- Job: closes the battery bay in the underside of a robotic mower and carries the battery.
- Datum: centre of the bay's opening, in the flat chassis floor; y forward.
- Bay: 172 × 116 mm, narrowing upward by 1.5° a side.
- Battery: 166 × 86 mm, 1.1 kg, edges rounded 5 mm, centred at y -12. It stands on this part, 2 mm below the floor, and mustn't slide. Allow 110 N for a drop.
- Seal: a foam ring 186 × 130 mm outside, 8 mm wide, 3 mm thick, to be squeezed to 2 mm all round.
- The floor has bosses for 4.2 mm thread-forming screws at (±98, ±34) and (±42, ±70).
- Room: 114 mm to each side, 84 mm forward, 15 mm below the floor.
- Outdoors, hosed, dragged over grass.
- 8,000 a year.

The seal decides this part: a flat lid would bow between its screws and let the foam open. I mould it in ASA, which stands weather, as a 3 mm plate of 216 × 160 mm with a rim 9 mm deep. A rib follows the middle of the foam ring on the underside, and six cross ribs carry the battery's load out to it.

Eight bosses stand 2 mm above the plate and land on the chassis floor. They set the foam's squeeze, however hard the screws are driven. The screw heads lie inside the rim, so they don't drag on the ground.

A lip 9 mm high surrounds the battery's foot with about 0.2 mm of play. It reaches 4 mm past the rounded edge, so it holds on the flat sides. At about 1.7 mm thick it still clears the bay's walls by about 1 mm. All features draw straight up or down, without slides.

CAD program (build123d, mm):

```python
"""Battery hatch. A ring of ribs backs the gasket, and cross ribs carry the battery to it.

The origin is at the bay's middle, on the plate's upper face, 2 mm below the chassis floor; z up.
BAY_Y and BATTERY_Y count from the mower's rear axle."""

import math
from build123d import *

WALL = 3  # thickness of the plate


def contour(corners, grow=0.0):
    """A closed wire through corners (u, v, radius), moved outward by grow."""
    points = [Vector(*c[:2]) for c in corners]
    sense = math.copysign(1, sum(a.cross(b).Z for a, b in zip(points, points[1:] + points[:1])))
    edges, ends = [], []
    for k, corner in enumerate(corners):
        before, after = points[k] - points[k - 1], points[(k + 1) % len(points)] - points[k]
        u, v = before.normalized(), after.normalized()
        turn = math.atan2(u.cross(v).Z, u.dot(v))
        at = points[k] + (u + v).cross(Vector(0, 0, sense)) * (grow / (1 + u.dot(v)))
        if len(corner) < 3:
            ends.append((at, u, at))
            continue
        slope = math.tan(abs(turn) / 2)
        radius = max(min(corner[2], 0.48 * min(before.length, after.length) / slope) + grow * math.copysign(1, turn * sense), 0.3)
        ends.append((at - u * radius * slope, u, at + v * radius * slope))
    for k, (start, way, end) in enumerate(ends):
        if start is not end:
            edges.append(Edge.make_tangent_arc(start, way, end))
        edges.append(Edge.make_line(end, ends[(k + 1) % len(ends)][0]))
    return Wire(edges)


def prism(corners, start, end, grow=0.0, draft=0.0, plane=Plane.XY):
    """The outline, drawn from start to end along the plane's normal; it narrows by the draft on the way."""
    wire = plane.offset(start) * contour(corners, grow)
    if not draft:
        return Solid.extrude(Face(wire), plane.z_dir * (end - start))
    return Solid.make_loft([wire, plane.offset(end) * contour(corners, grow - abs(end - start) * math.tan(math.radians(draft)))], ruled=True)


def oblong(width, length, radius=None, at=(0, 0)):
    return [(at[0] + u * width / 2, at[1] + v * length / 2, *([radius] if radius else [])) for u, v in ((-1, -1), (1, -1), (1, 1), (-1, 1))]


def peg(at, d, start, end, draft=0.0, plane=Plane.XY):
    """A round boss or hole, d across at start; it narrows by the draft towards end."""
    foot = Plane(plane.from_local_coords((*at[:2], start)), z_dir=plane.z_dir * math.copysign(1, end - start))
    length = abs(end - start)
    return Solid.make_cone(d / 2, d / 2 - length * math.tan(math.radians(draft)), length, foot) if draft else Solid.make_cylinder(d / 2, length, foot)


def pairs(places):
    """Each place, and its twin on the left."""
    return [(side * p[0], *p[1:]) for p in places for side in (1, -1)]


BIG_BOSS = 8.6
BIG_CLEAR = 4.8
BAY = (172, 116)
BAY_Y = -16
BATTERY, BATTERY_Y, CRADLE = (166, 86, 53.6), -28, 2  # CRADLE: the lip round the battery
HATCH, HATCH_SCREWS = (216, 160), pairs([(x, side * y) for x, y in ((98, 34), (42, 70)) for side in (1, -1)])  # about the bay's middle
GASKET_GAP = 2


def rib(a, b, root, tip, thick=2.0, draft=0.5):
    """An upright rib from a to b, from the height of its root to that of its tip."""
    along = Vector(*b) - Vector(*a)
    return prism(oblong(along.length, thick), root, tip, draft=draft, plane=Plane((Vector(*a) + Vector(*b)) / 2, x_dir=along, z_dir=(0, 0, 1)))


HATCH_GASKET = (BAY[0] + 14, BAY[1] + 14, 15, 8)
HATCH_RIBS = range(-55, 56, 22)

cradle, (width, length, _, land) = oblong(*BATTERY[:2], 5, (0, BATTERY_Y - BAY_Y)), HATCH_GASKET
ring = oblong(width - land, length - land)
with BuildPart() as hatch:
    add(prism(oblong(*HATCH, 12), 0, -9, draft=2))
    add(prism(oblong(*HATCH, 12), -9, -WALL, -2.8, 2), mode=Mode.SUBTRACT)
    add(prism(ring, -1, -8, 0.9, 0.5).cut(prism(ring, -1, -8, -0.9, -0.5)))
    add([rib((x, 1.5 - HATCH[1] / 2), (x, HATCH[1] / 2 - 1.5), -1, -7.5, 1.8) for x in HATCH_RIBS])
    add(prism(cradle, 0, 9, CRADLE, 1).cut(prism(cradle, 0, 9, 0.15, -0.5)))
    add([peg(p, BIG_BOSS, 0, GASKET_GAP) for p in HATCH_SCREWS])
    add([peg(p, BIG_CLEAR, -WALL, GASKET_GAP) for p in HATCH_SCREWS], mode=Mode.SUBTRACT)

result = hatch.part
```
